- Pivot for a racking cam, one on each side of a draw-out circuit breaker's cradle. 4000 are needed a year.
- All x in mm outward from the cradle's middle.
- Cam: x 146.1 to 150.86, bore 16, countersunk at 90° to 17.6 on both faces. It turns 75.5° by hand crank, greased.
- Spacer sleeve behind the cam: bore 16, 13.5 long.
- Side plate: inner face 164.46, outer face 167.5, hole 12.1. Only its outside can be reached once the cam is in place.
- The breaker's steel cheek slides past at x 144.04 and must not touch.
- Load across the stud at the cam: 1250 N from the breaker and 740 N from the cam's teeth, at worst in the same direction.

Only 2.06 mm lie between the cam and the passing cheek, too little for an ordinary bolt head. The stud's head is therefore a 45° cone that sinks into the cam's countersink. It stands out by 0.4 mm and leaves 1.66 mm to the cheek.

The stud is turned from C45 bar and blackened; the head keeps the bar's 17.46 mm.

- **Shank:** 15.8 mm, so cam and sleeve have 0.2 mm of play. It ends in a shoulder on the side plate's inner face.
- **Spigot:** 12 mm in the plate's 12.1 mm hole. It stops 0.2 mm inside the outer face, so a bolt's washer clamps the plate and not the stud's end.
- **Thread:** M8, about 16 mm deep, open to the outside where a tool can reach.
- **Strength:** 1990 N acts 16 mm from the plate, or 32 N m. Even if the spigot took it all, with a section modulus of 136 mm³ round the thread, it would see 235 MPa. C45 bears that.

The part in CadQuery (millimetres):

```python
"""Cam stud, drawn along Z: z here is the brief's x, outward from the cradle's middle."""

import cadquery as cq

T3 = 3.04
SIDE_OUT = 167.5
SIDE_IN = SIDE_OUT - T3
SECTOR_X = 146.1
STUD_BAR = 17.462
COARSE = {3: 0.5, 4: 0.7, 5: 0.8, 6: 1, 8: 1.25, 12: 1.75}


def core_of(size):
    return round(size - COARSE[size] + 0.001, 1)


def blind_threads(body, start, end, size):
    """Tapped holes, drilled two pitches deeper at the core size."""
    top = cq.Workplane("XY", origin=(0, 0, start))
    core = top.circle(core_of(size) / 2).extrude(end - start - 2 * COARSE[size])
    thread = top.circle(size / 2).extrude(end - start)
    return body.cut(core).cut(thread)


face, head, shank = SECTOR_X - 0.4, STUD_BAR / 2, 7.9
neck, tip, lead = 12 / 2, SIDE_OUT - 0.2, 0.4

stud = (
    cq.Workplane("XZ")
    .polyline([
        (0, face),
        (head, face),
        (head, SECTOR_X),
        (shank, SECTOR_X + head - shank),
        (shank, SIDE_IN),
        (neck, SIDE_IN),
        (neck, tip - lead),
        (neck - lead, tip),
        (0, tip),
    ])
    .close()
    .revolve(360, (0, 0, 0), (0, 1, 0))
)
stud = blind_threads(stud, SIDE_OUT, SIDE_OUT - 16, 8)

result = stud
```
